The hand of a robot arm hangs on this piece, which swings 60 degrees each way about the last wrist axis. 200 a year are needed.

The drive's output face has a 48 mm pilot, six M4 threads on a 37 mm circle, a 3 mm dowel and a hollow middle with a 3 mm cable. The tool face must lie 62 mm ahead of the axis, square to the arm, its centre 55 mm inboard of the output face, with the ISO 9409-1-50-4-M6 pattern: 31.5 mm pilot, four M6 on a 50 mm circle and a 6 mm dowel. A fixed drum of 42 mm radius surrounds the axis from 2 mm inboard of the output face. On the outboard side a cover needs three M2.5 threads on a 59 mm circle. The worst load is 250 N sideways, 130 mm ahead of the axis. The cable must reach the tool face's middle.

Output and tool face stand square to each other with a fixed drum between, so the piece is an L: a cheek outboard of the drum, and a 62 mm disc in front of it. The disc's back is at 47 mm, which clears the drum by 5.

The cheek is 9 mm thick, with a 68 mm round end for the drive and a 32 mm wide arm. The cable lies in a 7 mm slot along it, protected on both sides, and turns into the disc's 24 mm hole. The slot leaves two bars 12.5 mm wide: 250 N × 96 mm over 337 mm³ is 71 MPa, little for 7075. A neck 7 mm thick joins them to the disc; beside the cable's way some 35 mm of its width remain, and 250 N × 80 mm over 286 mm³ is 70 MPa. Fillets soften the run into it at the arm's edges, and a 3 mm radius rounds the inside corner between cheek and neck, which this load bends. A sharp corner there can raise the stress two to three times, to some 200 MPa, more than 7075 bears when the load comes again and again (about 160). With the radius it rises about 1.6 times, as in a bent bar, to 112 MPa. The arm widens to the neck's width just before this corner, so that the radius runs right across; it still clears the drum's 42 mm radius by 2. In front, where the neck meets the disc's rim, some 44 mm of width remain, and 250 N × 80 mm over 359 mm³ is 56 MPa; a sharp corner can make three times that, 167. A 3 mm radius along the rim keeps it to 1.6 times at most, 90 MPa; it lies well clear of the drum.

The disc is 15 mm thick and threaded right through, so the M6 screws of any tool find enough depth. The heads of the drive's screws are sunk by 3.5 mm into the outboard face. It is milled from a block and painted, with the fits masked.

CAD program (OpenSCAD, mm):

```openscad
// Tool flange. The origin lies on the wrist axis, 43 mm inboard of the drive's output face; x runs ahead to the tool face, y inboard.

$fn = 96;
eps = 0.01;

CLEAR_M4 = 4.5;  // ISO 273 medium
SINK_M4 = 8;  // counterbore
LEAD = 0.5;
PIN_GRIP = 0.02;  // a dowel's reamed holes: under its size where it is pressed in, over it where it locates
PIN_PLAY = 0.02;

// The drive's output
OUTPUT = 48;
OUT_CIRCLE = 37;
DOWEL = 3;
PILOT = 1.5;

// ISO 9409-1-50-4-M6
TOOL_X = 62;
TOOL_D = 62;
TOOL_CIRCLE = 50;
TOOL_PILOT = 31.5;

FLANGE_Y = 43;
HAND_Y = 12;  // from the origin inboard to the tool face's middle
WRIST_CAP_CIRCLE = 59;

thick = 7.5;
inner = PILOT - FLANGE_Y;
outer = -FLANGE_Y - thick;
back = 47;
front = 54;

function arc(c, r, a0, a1, n = 24) =
    [for (k = [0 : n]) let (a = a0 + (a1 - a0) * k / n) c + r * [cos(a), sin(a)]];

// A side view, drawn in (x, z), drawn out from y0 to y1
module across(y0, y1) {
    translate([0, y1, 0]) rotate([90, 0, 0]) linear_extrude(y1 - y0) children();
}

// An end view, drawn in (y, z), drawn out from x0 to x1
module along(x0, x1) {
    translate([x0, 0, 0]) rotate([90, 0, 90]) linear_extrude(x1 - x0) children();
}

// Places on a bolt circle
module circle_of(diameter, count, start = 0) {
    for (k = [0 : count - 1])
        rotate(start + 360 * k / count) translate([diameter / 2, 0, 0]) children();
}

// z points out of the face, towards the drive
module on_flange_face() {
    translate([0, -FLANGE_Y, 0]) rotate([90, 90, 0]) children();
}

// z points out of the face, towards the tool
module on_tool_face() {
    translate([TOOL_X, HAND_Y, 0]) rotate([0, 90, 0]) children();
}

module bore(diameter, z0, z1) {
    translate([0, 0, z0]) cylinder(d = diameter, h = z1 - z0);
}

// Chamfers the mouth of a bore
module lead_in(diameter) {
    translate([0, 0, -LEAD - 0.2])
        cylinder(r1 = diameter / 2 - 0.2, r2 = diameter / 2 + LEAD + eps, h = LEAD + 0.2 + eps);
}

// Rounds the inside corners of a face
module blended(radius) {
    offset(r = -radius) offset(delta = radius) children();
}

module slot(u0, u1, width) {
    hull() for (u = [u0, u1]) translate([u, 0]) circle(d = width);
}

module neck(r) {
    hull() {
        translate([HAND_Y, 0]) circle(r);
        translate([outer, -19.5]) square([1, 39]);
    }
}

// Where a bar, half wide to each side, runs into a plate whose face is at u
module root_fillets(u, half, radius) {
    blended(radius) {
        translate([u - 2 * radius, -half]) square([2 * radius + 1, 2 * half]);
        translate([u, -half - radius - 0.1]) square([1, 2 * (half + radius + 0.1)]);
    }
}

// H7 recess, screw holes, dowel hole and cable way for the output
module output_seat(way, sink) {
    bore(OUTPUT, -PILOT - eps, 0);
    translate([0, 0, -PILOT]) mirror([0, 0, 1]) lead_in(OUTPUT);
    circle_of(OUT_CIRCLE, 6) {
        bore(CLEAR_M4, -eps, thick + eps);
        bore(SINK_M4, thick - sink, thick + eps);
    }
    circle_of(OUT_CIRCLE, 1, 30) bore(DOWEL + PIN_PLAY, -eps, thick + eps);
    bore(way, -eps, thick + eps);
}

// The load sideways bends the neck's two inside corners, at the cheek and at the disc's rim: both have a 3 mm radius
module at_cheek() {
    polygon(concat(
        [[40, outer - 1], [50, outer - 1], [50, inner + 4], [back, inner + 4]],
        arc([back - 3, inner + 3], 3, 0, -90),
        [[40, inner]]));
}

// Drawn in (radius, x)
module at_rim() {
    r = TOOL_D / 2;
    polygon(concat(
        [[r - 2, front - 2], [r - 2, front + 3]],
        arc([r + 3, front + 3], 3, 180, 270),
        [[r + 3, front - 2]]));
}

module body() {
    across(outer, inner) blended(11) {
        circle(d = 68);
        translate([0, -16]) square([back, 32]);
    }
    along(back, front) neck(TOOL_D / 2);
    across(outer, inner) root_fillets(back - 4, 16, 3.2);
    intersection() {
        along(back - 4, back + 2) neck(TOOL_D / 2);
        translate([0, 0, -30]) linear_extrude(60) at_cheek();
    }
    intersection() {
        along(front - 1, front + 4) neck(TOOL_D / 2 - 1);
        translate([0, HAND_Y, 0]) rotate([0, 90, 0]) rotate_extrude() at_rim();
    }
    along(back, TOOL_X) translate([HAND_Y, 0]) circle(d = TOOL_D);
}

module tool_flange() {
    depth = TOOL_X - back;
    difference() {
        body();
        on_flange_face() output_seat(16, 3.5);

        // the cable's way
        across(outer - eps, inner + eps) slot(0, 42, 7);
        across(outer - eps, inner + 4) slot(30, 49, 6.6);
        across(outer - eps, HAND_Y - 8) translate([49, 0]) circle(d = 7);

        on_flange_face() circle_of(WRIST_CAP_CIRCLE, 3, 30)
            bore(2.5, -PILOT - eps, thick + eps);  // M2.5

        on_tool_face() {
            bore(TOOL_PILOT, -4, eps);
            lead_in(TOOL_PILOT);
            bore(24, -depth - eps, eps);
            circle_of(TOOL_CIRCLE, 4, 45) bore(6, -depth - eps, eps);  // M6
            circle_of(TOOL_CIRCLE, 1, 90) bore(6 - PIN_GRIP, -depth - eps, eps);
        }
    }
}

tool_flange();
```
